Close the inboard end of a turning hub-motor drum and carry it on a fixed 25 mm axle. Datum is the drum's end face, plus is outward. The drum is aluminium, 100 bore and 116 outside, with six M4 threads on a radius of 54. A ball bearing, 25 × 37 × 7, lies from -5.5 to +1.5, and its outer ring must be stopped on the outward side. A shaft seal, 25 × 33 × 4, goes outside it. Inside, fixed screw heads at radius 43 to 48 reach -3.2, and a fixed flange stands at -6.2. A side plate stands at +6.5. The bearing takes 0.9 kN radially. The hub is greased, warms to about 80 °C and runs through sand and sea water. We need 400 a year.

Everything here happens within 12 mm of length, so the cap is a thin plate with a short hub. I turn it from 6061. The 99.95 spigot and the bearing seat are cut in one chucking, so the drum runs true.

The flange is 3 mm and the spigot 2 mm long, which leaves 1.2 mm to the fixed screw heads. The hub, 46 across, runs from -5 to +5.7 and clears the flange by 1.2 and the side plate by 0.8. Its bore steps from 36.98 down to 33. The step stops the bearing, and the 33 bore takes the seal.

From 20 to 80 °C the aluminium grows about 0.024 mm more than the steel ring, which uses up the 0.02 press. So the ring is also set in retaining compound. The flange seals on liquid gasket.

CAD program (build123d, mm):

```python
"""Inner cap. The drum's end face, the brief's datum, lies at z = -59.5, and outward is toward -z."""

import math
from typing import NamedTuple
from build123d import *

CLEAR = {3: 3.4, 4: 4.5, 5: 5.5, 6: 6.6, 8: 9, 10: 10.5}  # clearance holes
PRESS = 0.02


class Turned(NamedTuple):
    """A piece round about z: its first face, the (diameter, far end) steps of its outside and its bore, and the (diameter, length) of a cone on the first face."""
    start: float
    outside: list
    bore: list = []
    edge: float = 0.5
    nose: tuple = ()


class Drilled(NamedTuple):
    """A drilled hole; depth is that of its full diameter."""
    at: tuple
    along: tuple
    d: float
    depth: float
    tap: float = 0
    tap_depth: float = 0
    sink: float = 0
    ream: bool = False
    flat: bool = False
    fine_pitch: float = 0


def sin(angle):
    return math.sin(math.radians(angle))


def cos(angle):
    return math.cos(math.radians(angle))


def polar(radius, angle):
    return radius * cos(angle), radius * sin(angle)


def circle_of(radius, count, first=0):
    return [polar(radius, first + 360 * k / count) for k in range(count)]


UP = (0, 0, 1)
BAY = 66
DRUM_BEARING = (25, 37, 7)
SHAFT_SEAL = (25, 33, 4)
DRUM_SEAT_W = 54
CAP_END = BAY - 0.8
DRUM_D = 116
DRUM_BORE = 100
DRUM_FROM = -59.5
CAP_SCREWS = circle_of(54, 6, 30)  # the cap closes the drum on liquid gasket
CAP_SEAT, CAP_SHOULDER_W = DRUM_BEARING[1] - PRESS, DRUM_SEAT_W + DRUM_BEARING[2]  # retaining compound holds the bearings when the caps are warm
INNER_CAP = Turned(-CAP_END, [(46, DRUM_FROM - 3), (DRUM_D, DRUM_FROM), (DRUM_BORE - 0.05, DRUM_FROM + 2), (46, -DRUM_SEAT_W - 0.5)], [(SHAFT_SEAL[1], -CAP_SHOULDER_W), (CAP_SEAT, -DRUM_SEAT_W - 0.5)], 0.4)
INNER_CAP_HOLES = [Drilled((x, y, DRUM_FROM - 3), UP, CLEAR[4], 4) for x, y in CAP_SCREWS]


def outline(corners):
    """A polygon of (x, y) or (x, y, corner radius)."""
    points, runs = [Vector(*c[:2]) for c in corners], []
    for k, corner in enumerate(corners):
        here = points[k]
        back, on = (points[k - 1] - here).normalized(), (points[(k + 1) % len(points)] - here).normalized()
        radius, half = corner[2] if len(corner) > 2 else 0, back.get_angle(on) / 2
        reach = radius * cos(half) / sin(half)
        runs.append((here + back * reach, here + (back + on).normalized() * (radius / sin(half) - radius), here + on * reach) if radius else (here,))
    edges = []
    for before, run in zip(runs[-1:] + runs, runs):
        if (run[0] - before[-1]).length > 1e-6:
            edges.append(Edge.make_line(before[-1], run[0]))
        if len(run) == 3:
            edges.append(Edge.make_three_point_arc(*run))
    face = Face(Wire(edges))
    return face if face.normal_at().Z > 0 else -face


def section(spec):
    """Half the section of a turned piece, as (radius, z), with its outer corners chamfered."""
    def steps(rows):
        ends = [spec.start] + [z for _, z in rows]
        return [(d / 2, z) for k, (d, _) in enumerate(rows) for z in ends[k:k + 2]]

    corners, points = steps(spec.outside) + steps(spec.bore or [(0, spec.outside[-1][1])])[::-1], []
    if spec.nose:
        corners[:1] = [(spec.nose[0] / 2, spec.start), (corners[0][0], spec.start + spec.nose[1])]
    for k, here in enumerate(corners):
        back, on = (Vector(*corners[(k + j) % len(corners)]) - Vector(*here) for j in (-1, 1))
        if here[0] > 0 and on.cross(back).Z > 0 and on.dot(back) == 0:
            size = min(spec.edge, back.length / 3, on.length / 3)
            points += [(here[0] + way.X * size, here[1] + way.Y * size) for way in (back.normalized(), on.normalized())]
        else:
            points.append(here)
    return points


def spin(points):
    """Revolves a half section of (radius, z) about z."""
    revolve(Plane.XZ * outline(points), Axis.Z)


def drill(rows):
    """Drills, taps and countersinks the piece; threads stand at their major diameter."""
    cutters = []
    for hole in rows:
        r = hole.d / 2
        mouth = [(r, 0)]
        if hole.tap:
            mouth = [(hole.tap / 2, 0), (hole.tap / 2, hole.tap_depth), (r, hole.tap_depth)]
        if hole.sink:
            mouth = [(hole.sink / 2, 0), (r, hole.sink / 2 - r)]
        shape = outline([(0, 0), *mouth, (r, hole.depth), (0, hole.depth + (0 if hole.flat else 0.6 * r))])
        cutters.append(Plane(hole.at, z_dir=hole.along).location * Solid.revolve(Plane.XZ * shape, 360, Axis.Z))
    if cutters:
        add(cutters, mode=Mode.SUBTRACT)


spec = INNER_CAP
rows = INNER_CAP_HOLES

with BuildPart() as part:
    spin(section(spec))
    drill(rows)

result = part.part
```
